In a dancing toy a grooved cam swings the left leg through this lever. Datum: the lever's pivot, x to the toy's left, y up, z forward from the lever's rear face.
- The pivot is a fixed plastic post, 4.9 mm across at its tip.
- The cam turns about (-26, 9.1). Its rear face is at z = 3.6. The groove in it is 3.23 mm wide with its floor at z = 7.2, and drives both ways.
- The groove's path is cut for a follower 23.7 mm from the pivot. It swings from 21.6 degrees below the -x direction to 2.4 degrees above. Where the groove is steepest, it pushes 53 degrees off the follower's path.
- The leg's gear is at (0, -25.92): module 1, 12 teeth, shift +0.3. It must turn 80 degrees over that swing. Its teeth span z = -0.8 to 3.3, and one points 72 degrees up from +x when the follower is level with the pivot.
- Fixed bosses leave z = -0.1 to 3.5 at the pivot.
- The leg's clutch slips at about 0.23 N m on that gear, and at 0.38 N m at worst.
- Both cam and gear are acetal, and greased. 200,000 a year.

An 80 degree turn from a 24 degree swing is 40:12, so the lever carries part of a 40-tooth gear. At 9 degrees a tooth the swing uses fewer than three pitches, and four teeth are enough.

When the clutch slips at its worst, the lever sees 0.38 × 40 / 12 = 1.27 N m, or 1.27 / 0.0237 = 53 N along the follower's path. Where the groove is steepest, the pin takes 53 / cos 53° = 88 N, before friction. The follower is a moulded pin, 3 mm across, that stands out 3.2 mm and reaches 2.9 mm into the groove. The force acts about 1.75 mm from its root, and the bending stress is 88 × 1.75 / 2.65 = 58 MPa. At the usual 0.23 N m it is 35 MPa, which nylon stands for a moment. But damp PA6 yields at about 45 MPa, so at the worst slip a pin of plain PA6 is overloaded by some 13 MPa and can bend for good. The lever is therefore moulded in PA6-GF30, which stands about 100 MPa damp. That grade shrinks less, and the mould is cut to suit. A separate steel pin isn't needed.

The body is 3.3 mm thick, to fit between the bosses. The arm widens from 4.4 mm at the follower toward the hub, as the bending moment grows. The bore is 5.12 mm.

It is injection moulded in PA6-GF30. Plain PA6 is tougher when a child jerks the leg and runs better against acetal, but the pin needs the stronger grade. Its glass is harder on acetal, so the grease matters more. Teeth, pin and bore all draw along the pivot.

The part in build123d (millimetres):

```python
"""Left rocker, about its pivot, with its arm level. Its rear face, the brief's z = 0, lies at z = 9.6 here. Moulded in PA6-GF30, for the follower's sake."""

import functools
import math
from build123d import *

DRAFT = 0.6


def polar(r, angle, about=(0, 0)):
    return (about[0] + r * math.cos(math.radians(angle)), about[1] + r * math.sin(math.radians(angle)))


HIP_RANGE = 80
MODULE = 0.5
SHIFT = 0.3
THINNED = 0.06
SECTOR_MODULE, Z_SECTOR, Z_HIP, SECTOR_TEETH = 1, 40, 12, 4
ROCKER_ARM, ROCKER_LEVEL, ROCKER_Z, PIVOT_D, FOLLOWER_D = 23.7, 72, (9.6, 12.9), 5, 3  # the arm lies level at that hip angle
CAM_Z, CAM_WEB = (13.2, 18.3), 1.5


def rocker_angle(hip):
    return (ROCKER_LEVEL - hip) * Z_HIP / Z_SECTOR


def corners(points):
    """For each rounded corner: the shares of the edges before and after that it takes, and its arc's weight."""
    n, spots = len(points), [Vector(*p[:2]) for p in points]
    edges = [spots[(k + 1) % n] - spots[k] for k in range(n)]
    turns = [math.radians(edges[k - 1].get_angle(edges[k])) for k in range(n)]
    want = [points[k][2] * math.tan(turns[k] / 2) if points[k][2:] else 0 for k in range(n)]
    room = [min(1, 0.94 * edges[k].length / (want[k] + want[(k + 1) % n] or 1e-6)) for k in range(n)]
    take = [want[k] * min(room[k - 1], room[k]) for k in range(n)]
    return [(take[k] / edges[k - 1].length, take[k] / edges[k].length, math.cos(turns[k] / 2)) for k in range(n)]


def outline(points, z=0):
    """A closed wire through (x, y, corner radius)."""
    n, spots, edges = len(points), [Vector(p[0], p[1], z) for p in points], []
    ends = [(v + (spots[k - 1] - v) * a, v + (spots[(k + 1) % n] - v) * b) for k, (v, (a, b, _)) in enumerate(zip(spots, corners(points)))]
    for k, (a, b) in enumerate(ends):
        if (a - b).length > 1e-6:
            edges.append(Edge.make_tangent_arc(a, spots[k] - a, b))
        edges.append(Edge.make_line(b, ends[(k + 1) % n][0]))
    return Wire(edges)


def taper(length, draft=DRAFT):
    return abs(length) * math.tan(math.radians(draft))


def post(at, root, tip, d, draft=DRAFT):
    """A boss or a core pin along z, d across at its tip."""
    place = Plane((*at, tip), z_dir=(0, 0, root - tip))
    return Solid.make_cone(d / 2, d / 2 + taper(root - tip, draft), abs(root - tip), place) if draft else Solid.make_cylinder(d / 2, abs(root - tip), place)


def hole(at, z0, z1, d):
    return post(at, z0, z1, d, 0)


def slab(points, z0, z1):
    return Solid.extrude(Face(outline(points, z0)), (0, 0, z1 - z0))


def half_tooth(teeth, module, shift, r, thinned=THINNED):
    """Half the angle that an involute tooth of 20 degrees covers at a radius."""
    involute = lambda a: math.tan(a) - a
    pressure, pitch_r = math.radians(20), module * teeth / 2
    thickness = module * (math.pi / 2 + 2 * shift * math.tan(pressure)) - thinned
    return math.degrees(thickness / (2 * pitch_r) + involute(pressure) - involute(math.acos(min(1, pitch_r * math.cos(pressure) / r))))


def toothed(teeth, shift, module=MODULE):
    """A spur gear's face, with a tooth on +x."""
    pitch_r = module * teeth / 2
    tip, root = pitch_r + module * (0.95 + shift), pitch_r - module * (1.25 - shift)
    start, edges = max(root, pitch_r * math.cos(math.radians(20))), []
    for k in range(teeth):
        spot = lambda r, way, k=k: polar(r, 360 * k / teeth + way * half_tooth(teeth, module, shift, r))
        for way in (-1, 1):
            edges.append(Edge.make_three_point_arc(spot(start, way), spot((start + tip) / 2, way), spot(tip, way)))
            if start > root:
                edges.append(Edge.make_line(spot(root, way), spot(start, way)))
        edges += [Edge.make_line(spot(tip, -1), spot(tip, 1)), Edge.make_line(spot(root, 1), spot(root, -1, k + 1))]
    return Face(Wire(edges))


def spur(teeth, shift, z0, z1, module=MODULE):
    return Solid.extrude(toothed(teeth, shift, module).moved(Pos(0, 0, z0)), (0, 0, z1 - z0))


def lead_in(at, z, way, d):
    """A chamfer in a bore's mouth; way points out of it."""
    return Solid.make_cone(d / 2 + 0.3, d / 2 - 0.1, 0.4, Plane((*at, z), z_dir=(0, 0, -way)))


def turned(points):
    """A solid of revolution about z, from (radius, z, corner radius)."""
    return Solid.revolve(Plane.XZ * Face(outline(points)), 360, Axis.Z)


O = (0, 0)


def bored(z0, z1, d):
    """A gear's bore with its lead-in at the lower end."""
    return [hole(O, z0, z1, d), lead_in(O, z0, -1, d)]


def meshed(angle, teeth, other, toward):
    """The angle of a gear with other teeth that meshes, in that direction, with a gear at this angle."""
    return toward + 180 + 180 / other - (angle - toward) * teeth / other


@functools.cache
def make_left_rocker():
    pitch, down = 360 / Z_SECTOR, -90 - rocker_angle(HIP_RANGE)
    tooth = down + (meshed(ROCKER_LEVEL, Z_HIP, Z_SECTOR, 90) - down + pitch / 2) % pitch - pitch / 2  # the last, in mesh at the highest lift
    first, last, tip = tooth - pitch * (SECTOR_TEETH - 0.5), tooth + pitch / 2, -ROCKER_ARM - 2.1
    with BuildPart() as part:
        add(spur(Z_SECTOR, -SHIFT, *ROCKER_Z, SECTOR_MODULE).rotate(Axis.Z, tooth))
        add(slab([O, polar(26, first), polar(26, last)], *ROCKER_Z), mode=Mode.INTERSECT)
        add(slab([(tip, -2, 2), (-6.4, -4.4, 3), (*polar(15, first + 2), 0.5), (*polar(14, last - 2), 0.5), (4.3, -1.5, 4), (4.2, 4.4, 4.2), (tip, 2, 2)], *ROCKER_Z))
        add(turned([(0, ROCKER_Z[1]), (FOLLOWER_D / 2, ROCKER_Z[1]), (FOLLOWER_D / 2, CAM_Z[1] - CAM_WEB - 0.7, 0.3), (0, CAM_Z[1] - CAM_WEB - 0.7)]).moved(Pos(-ROCKER_ARM, 0)))
        add(bored(*ROCKER_Z, PIVOT_D + 0.12), mode=Mode.SUBTRACT)
    return part.part


result = make_left_rocker()
```
